- Task: steady the front edge of a computer board that stands upright in a robot's torso. Its rear edge is screwed down elsewhere.
- Datum: the middle screw hole of the supporting strap, on the strap's back face; x across, y backward, z up.
- Strap: 2 mm metal, flat between x ±20.5, with 2.7 mm holes at x -15, 0 and 15, z 0. Screws enter from the front.
- Board: 1.6 mm thick, faces at x -9.5 and -7.9, front edge at y 4. It slides in from behind, and has live solder joints near its edge.
- The nearest socket begins 5 mm above the datum.
- In a fall, taken as 40 g, the board pushes with about 13 N.
- Eight are made a year.

Live joints rule out bare metal here, and 13 N is little enough for acrylic. It is laser-cut from 6 mm sheet, so it reaches 3 mm above the screws and stays below the socket. The block is 39 x 8 mm, which fits the flat of the strap.

The slot is 2.2 mm wide, 0.3 mm more than the board on each face. Its floor is at y 3.8, so the board's edge stands 0.2 mm off it and isn't squeezed when the rear is screwed down. That gives 3 mm of close grip; over the last 1 mm the mouth widens by 1 mm on both sides to lead the board in.

The laser can't make holes through the edge, so three are drilled there afterwards and tapped M2.5 through the full 8 mm. Threads in the guide itself save loose nuts behind the strap.

The part in FreeCAD (millimetres):

```python
"""Board guide. Steadies the computer's front edge behind a strap"""

import FreeCAD as App
import Part
from FreeCAD import Vector

TORSO_IN = 24.5
TORSO_FRONT = -38
STRAP_BOLTS = (-15, 0, 15)
CARD_T = 1.6
PC_Y = 2
PC_W = 72
PC_GAP = 15
GUIDE_T, GUIDE_DEEP = 6, 8

THROUGH = 200
PC_X = PC_GAP - TORSO_IN

x0, x1 = STRAP_BOLTS[0] - 4.5, STRAP_BOLTS[-1] + 4.5
guide = Part.makeBox(x1 - x0, GUIDE_DEEP, GUIDE_T, Vector(x0, 0, -GUIDE_T / 2))
guide = guide.makeFillet(1, [e for e in guide.Edges if e.BoundBox.ZLength > GUIDE_T / 2])

a, b, floor = PC_X - 0.3, PC_X + CARD_T + 0.3, PC_Y - PC_W / 2 - TORSO_FRONT - 0.2
corners = [(a, floor), (b, floor), (b, GUIDE_DEEP - 1), (b + 1, GUIDE_DEEP), (a - 1, GUIDE_DEEP), (a, GUIDE_DEEP - 1)]
outline = Part.makePolygon([Vector(x, y, -THROUGH) for x, y in corners + corners[:1]])
slot = Part.Face(outline).extrude(Vector(0, 0, 2 * THROUGH))
guide = guide.cut(slot)

for x in STRAP_BOLTS:
    hole = Part.makeCylinder(2.5 / 2, 2 * THROUGH, Vector(x, -THROUGH, 0), Vector(0, 1, 0))  # M2.5
    guide = guide.cut(hole)

result = guide.removeSplitter()
Part.show(result)
```
